- A cruise motor's speed controller sits in the side wall of a survey drone and must shed its heat to the outside air. This part covers it.
- Datum: centre of the controller's face.
- Controller: finned face 64 x 32 mm, 3.4 mm behind the rim of the frame that holds it.
- Frame: rim 79 x 45 mm, corner radius 4 mm, level with the body's skin or slightly proud of it.
- Screw posts: four, at ±35.7 and ±18.7 mm, for 2.2 mm tapping screws. Their tops are level with the frame's rim.
- Loads: the grip of a hand when the aircraft is carried.
- Sun and weather, -10 to 40 °C.
- It comes off for access to the controller.
- Yearly need: 1,000.

Air must reach the fins while fingers stay out. A flat plate does this, 79 x 45 x 1.6 mm, which covers the frame to its edge and stays 3.4 mm clear of the controller.

Fifteen slots of 18 x 3.2 mm stand in three columns of five, right over the finned face. Together they open about 830 mm², or 40% of that face. The bars between them are 3.8 mm wide and the posts between columns 4 mm, so the plate stays stiff under a hand.

The four screw holes are 2.6 mm, clear of the 2.2 mm screws, with 2.5 mm of material out to the ends. ASA is chosen because it stands up to sunlight. The plate is injection moulded: all slots and holes run straight through, so a plain two-part mould makes it without slides.

The part in OpenSCAD (millimetres):

```openscad
// Grille. Three columns of slots; its outer face is at z = 0, and z points inward to the controller's face at z = 5.

$fn = 96;

GRILLE_SIZE = [79, 45];
GRILLE_WALL = 1.6;
GRILLE_SCREWS = [for (x = [-35.7, 35.7], y = [-18.7, 18.7]) [x, y]];
SMALL_CLEAR = 2.6;

module rounded_rectangle(size, r) {
    offset(r) square([size[0] - 2 * r, size[1] - 2 * r], center = true);
}

module slot(length, width) {
    hull()
        for (x = [-1, 1] * (length - width) / 2)
            translate([x, 0]) circle(d = width);
}

linear_extrude(GRILLE_WALL)
    difference() {
        rounded_rectangle(GRILLE_SIZE, 4);
        for (x = [-22, 0, 22], y = [-14 : 7 : 14])
            translate([x, y]) slot(18, 3.2);
        for (p = GRILLE_SCREWS)
            translate(p) circle(SMALL_CLEAR / 2);
    }
```
